The fixed base of a camera gimbal needs a housing for its electronics and a holder for its battery. Sizes are from the pan motor's axis and top face. The motor is 82 mm across, with four M3 threads in its face at radius 37.7 mm, to front, back, left and right. Its 56 mm flange turns in the middle, and an arm sweeps round 4 mm above the face. A power board beside the motor reaches 57.3 mm to both sides and to the back; a flat floor closes the room 45 mm below the face, held by M3 screws at ±52, ±52 mm. Behind stands a pack of 96 x 47 x 46 mm, 430 g, on that floor. It plugs forward into a connector 15.6 mm wide and 8.4 high, 26 mm left of the middle and 34.7 mm below the face. A strap goes round everything. A rocker switch with a 19 x 12.7 mm body sits in the right side, 30 mm forward of the axis and 36 mm down. 150 a year, outdoors in dust.

The board sets the size: a square of 120 mm with 2 mm walls leaves 116 mm inside. The top is 3 mm thick, which leaves 1 mm under the turning arm, so its four M3 screws are countersunk. A 58 mm hole clears the flange by 1 mm all round.

At the back a hood reaches out 22 mm over the pack, with 0.3 mm of play on each side. It guides the pack onto its plug; the strap holds the rest, so the pack comes off without tools. The wall between pack and board stays, with a gate round the connector that is open at the bottom, so the board can be let down with the floor.

Four 9 mm posts, 11 mm high, have 4 mm holes for heat-set brass inserts, because the floor is opened for each fuse. At 150 a year a mould for this box would cost more than sintering it in PA12.

The part in OpenSCAD (millimetres):

```openscad
// Shroud.

$fn = 96;
eps = 0.01;

SIDES = [-1, 1];
CLEARANCE = 3.4;  // M3
SINK = 2.24 * 3;

BOARD_T = 1.6;
FLANGE_D = 56;
SHROUD = 120;
SHROUD_CORNER = 13;
SHROUD_Z = [-45, 3];
SHROUD_WALL = 2;
SHROUD_FILLET = 3;
SHROUD_SCREWS = [for (k = [0 : 3]) 37.7 * [cos(90 * k), sin(90 * k)]];
TRAY_SCREWS = [for (a = SIDES, b = SIDES) [a * 52, b * 52]];
TRAY_INSERT = [3, 4, 6];  // heat-set brass; the tray is let down to reach fuses and plugs
TRAY_POST = [9, 11];  // diameter, height
PACK = [96, 47, 46];
PACK_PLAY = 0.3;
HOOD_L = 22;
HOOD_W = PACK[0] + 2 * (PACK_PLAY + SHROUD_WALL);
POWER_BOARD_Z = -40.5;
PACK_PLUG = [15.6, 18.5, 8.4];
PACK_PLUG_X = -26;
PACK_PLUG_Z = POWER_BOARD_Z + BOARD_T + PACK_PLUG[2] / 2;
ROCKER_AT = [SHROUD / 2, -30, -36];
ROCKER = [19.2, 12.9];

inside = SHROUD - 2 * SHROUD_WALL;
floor_z = SHROUD_Z[0];
height = SHROUD_Z[1] - floor_z;

module panel(length, width, corner) {
    offset(r = corner)
        square([length - 2 * corner, width - 2 * corner], center = true);
}

// A round post with its top edge filleted.
module shroud_corner() {
    r = SHROUD_CORNER;
    f = SHROUD_FILLET;
    rotate_extrude()
        hull() {
            square([r, height - f]);
            translate([r - f, height - f])
                circle(f);
        }
}

module square_body() {
    at = SHROUD / 2 - SHROUD_CORNER;
    hull()
        for (a = SIDES, b = SIDES)
            translate([a * at, b * at, floor_z])
                shroud_corner();
}

// What reaches out behind the square for the pack.
module hood_body() {
    f = SHROUD_FILLET;
    reach = SHROUD / 2 + HOOD_L;
    translate([0, reach, 0])
        rotate([90, 0, 0])
            linear_extrude(reach)
                hull() {
                    translate([-HOOD_W / 2, floor_z])
                        square([HOOD_W, height - f]);
                    for (a = SIDES)
                        translate([a * (HOOD_W / 2 - f), SHROUD_Z[1] - f])
                            circle(f);
                }
}

module inside_pocket() {
    translate([0, 0, floor_z - eps])
        linear_extrude(-floor_z + eps)
            panel(inside, inside, SHROUD_CORNER - SHROUD_WALL);
}

module pack_pocket() {
    width = PACK[0] + 2 * PACK_PLAY;
    translate([-width / 2, SHROUD / 2, floor_z - eps])
        cube([width, HOOD_L + eps, PACK[2] + PACK_PLAY + eps]);
}

module plug_gate(gap) {
    width = PACK_PLUG[0] + 2 * gap;
    top = PACK_PLUG_Z + PACK_PLUG[2] / 2 + gap;
    translate([PACK_PLUG_X - width / 2, SHROUD / 2 - SHROUD_WALL - eps, floor_z - eps])
        cube([width, SHROUD_WALL + 2 * eps, top - floor_z + eps]);
}

module rocker_cutout() {
    translate(ROCKER_AT - [SHROUD_WALL / 2, 0, 0])
        cube([SHROUD_WALL + 2 * eps, ROCKER[0], ROCKER[1]], center = true);
}

module screw_hole() {
    sink_depth = (SINK - CLEARANCE) / 2 + 0.1;
    translate([0, 0, -eps])
        cylinder(d = CLEARANCE, h = SHROUD_Z[1] + 2 * eps);
    translate([0, 0, SHROUD_Z[1] - sink_depth])
        cylinder(r1 = CLEARANCE / 2 - 0.1, r2 = SINK / 2 + eps, h = sink_depth + eps);
}

difference() {
    union() {
        difference() {
            union() {
                square_body();
                hood_body();
            }
            inside_pocket();
            pack_pocket();
            plug_gate(PACK_PLAY);
        }
        for (p = TRAY_SCREWS)
            translate([p[0], p[1], floor_z])
                cylinder(d = TRAY_POST[0], h = TRAY_POST[1]);
    }
    for (p = TRAY_SCREWS)
        translate([p[0], p[1], floor_z - eps])
            cylinder(d = TRAY_INSERT[1], h = TRAY_POST[1] + 2 * eps);
    rocker_cutout();
    translate([0, 0, -eps])
        cylinder(d = FLANGE_D + 2, h = SHROUD_Z[1] + 2 * eps, $fn = 192);
    for (p = SHROUD_SCREWS)
        translate(p)
            screw_hole();
}
```
